A small driverless passenger vehicle needs a beam across its floor frame, between two 140 mm high steel sills whose inner faces are 1,114 mm apart. Measured from mid-span and from the common underside, two lengthwise rails, 50 mm wide and 100 mm high, butt against one side at 110 mm left and right, and each presses down with 6.9 kN in a bump. A 40 mm square door pillar stands level with the sills' top, over the joint with one sill. Leads must pass straight through: one needs a 32 mm hole at 52 mm right and 70 mm up, the others 25 mm holes at 52 mm left and 70 mm up, and at 528 mm both ways and 100 mm up. Their grommets suit a 2 mm wall. It sits above a wet road, and we need 100 a year.

The beam is mainly bent by the two rails. Each acts 447 mm from a sill, so the moment is 6.9 kN × 0.447 m = 3.1 kN m. A steel box of 60 × 140 × 2 mm has a modulus of 28.3 cm³ and sees 109 MPa, well inside what S235 takes.

The 140 mm height brings its top level with the sills, and the 60 mm width gives the 40 mm pillar a full seat. The 2 mm wall is also what the grommets grip.

It is sawn to 1,114 mm, drilled in a jig and welded in. The large power hole lies at mid-height, where bending stress is lowest. The outermost holes leave 16.5 mm to the beam's ends, clear of the welds. Powder coat goes on with the finished frame. It doesn't reach the beam's inside, and the lowest lead hole starts 54 mm above the underside, so with the lead holes alone wash water and later damp would stay in and rust the 2 mm wall. Two 8 mm drain holes therefore go through the side away from the rails, 500 mm left and right of mid-span and centred 6.5 mm up. They end 0.5 mm above the inside of the 2 mm floor, which keeps the drill off it. Cavity wax goes in through the lead holes after the coating and before the grommets, and guards the floor under the little water that stays; the drain holes are left open.

CAD program (CadQuery, mm):

```python
"""Cross beam. It lies along z, with y up; the origin is at mid-span and mid-height, 70 mm above the underside.

BASE_Z, TRUNK_Z and LANE_Z are heights above the road; BASE_Z is the underside's.
"""

import cadquery as cq

HALF_W = 645
SKIN = 4
BEAD = (12, 4)
FRAME_INSET = SKIN + BEAD[1]
FRAME_X = HALF_W - FRAME_INSET
SILL = (80, 140, 2)
BEAM = (60, 140, 2)
BASE_Z = 170
SILL_INNER = FRAME_X - SILL[0]
TRUNK_X, TRUNK_D, TRUNK_Z, POWER_D = 52, 25, 240, 32  # the power lead's hole passes its plug
LANE_X = 528
LANE_Z = 270
DRAIN_D, DRAIN_X, DRAIN_UP = 8, 500, 6.5  # diameter, way from mid-span, height above the underside

w, h, wall = BEAM
bore = (
    cq.Workplane("XY")
    .box(w - 2 * wall, h - 2 * wall, 2 * SILL_INNER)
    .edges("|Z")
    .fillet(0.5 * wall)
)
beam = (
    cq.Workplane("XY")
    .box(w, h, 2 * SILL_INNER)
    .edges("|Z")
    .fillet(1.5 * wall)
    .cut(bore)
)

for d, spots in ((POWER_D, [(TRUNK_X, TRUNK_Z)]), (TRUNK_D, [(-TRUNK_X, TRUNK_Z), (LANE_X, LANE_Z), (-LANE_X, LANE_Z)])):
    beam = beam.cut(
        cq.Workplane("YZ")
        .pushPoints([(z - BASE_Z - h / 2, x) for x, z in spots])
        .circle(d / 2)
        .extrude(w / 2, both=True)
    )

# The drains pass only the side at -x, away from the rails; cavity wax must leave them open
beam = beam.cut(
    cq.Workplane("YZ")
    .pushPoints([(DRAIN_UP - h / 2, s * DRAIN_X) for s in (1, -1)])
    .circle(DRAIN_D / 2)
    .extrude(-w)
)

result = beam
```
